The suction motor of a floor scrubber stands on the roof of its dirty-water tank and draws air through a hole there. Something is needed under the roof to keep it flat and to carry the float that shuts the hole when the tank is full.

- The roof is 7 mm HDPE with a 40 mm hole, which is the datum.
- A foam gasket above, 112 mm inside and 136 mm outside, needs a flat seat.
- Three M5 screws on a 168 mm circle, 120 degrees apart, stand up through the roof to the motor. They must stay put when the motor is taken off.
- On each screw a threaded hexagon spacer, 7 mm high, stands on the roof. The motor sits on the three spacers, under nuts of its own.
- The float's cage hangs on two M4 screws, 43 mm to each side of the centre.
- It must go in through a 200 mm opening in the same roof.
- Suction 12 kPa, dirty water and cleaner. 200 a year.

HDPE creeps under a gasket, so a 5 mm stainless plate lies beneath it. Its disc is 140 mm across and so backs the whole 136 mm ring. The 40 mm hole in the middle matches the roof's.

A full disc out to the screws would be heavier for no gain. Three ears, 22 mm wide, reach out to them instead. They end 93 mm from the centre, so the plate fits a 186 mm circle and passes flat through the 200 mm opening.

All five screw holes are tapped. The M5 screws go in from below and hold in the plate's own thread. That alone would let plate, float and screws drop together, so the threaded spacers are run down on the screws and clamp the roof to the plate. All of it then stays up when the motor comes off, and nobody has to reach for loose nuts in a dirty tank. At 5 mm the plate gives an M5 a full diameter of thread. Stainless 304 stands the water, and the laser cuts the outline in one pass.

The model, in CadQuery:

```python
"""Motor plate. Lies under the roof, keeps it flat beneath the gasket, and carries the float. Its three screws stand up through the roof, where the spacers hold it; the motor goes on over them."""

import cadquery as cq

FLOAT_HOLE = 40
VACUUM_PCD = 168
MOTOR_PLATE_T = 5

EAR_ANGLES = (100, 220, 340)

ear = (
    cq.Workplane("XY")
    .box(VACUUM_PCD / 2 + 9 - 60, 22, MOTOR_PLATE_T, centered=(False, True, False))
    .edges("|Z")
    .fillet(8)
    .translate((60, 0, 0))
)

part = cq.Workplane("XY").circle(140 / 2).extrude(MOTOR_PLATE_T)
for angle in EAR_ANGLES:
    part = part.union(ear.rotate((0, 0, 0), (0, 0, 1), angle))

result = (
    part.faces(">Z")
    .workplane(origin=(0, 0, 0))
    .tag("top")
    .hole(FLOAT_HOLE)
    .workplaneFromTagged("top")
    .polarArray(VACUUM_PCD / 2, EAR_ANGLES[0], 360, len(EAR_ANGLES))
    .hole(5)
    .workplaneFromTagged("top")
    .pushPoints([(43, 0), (-43, 0)])
    .hole(4)
)
```
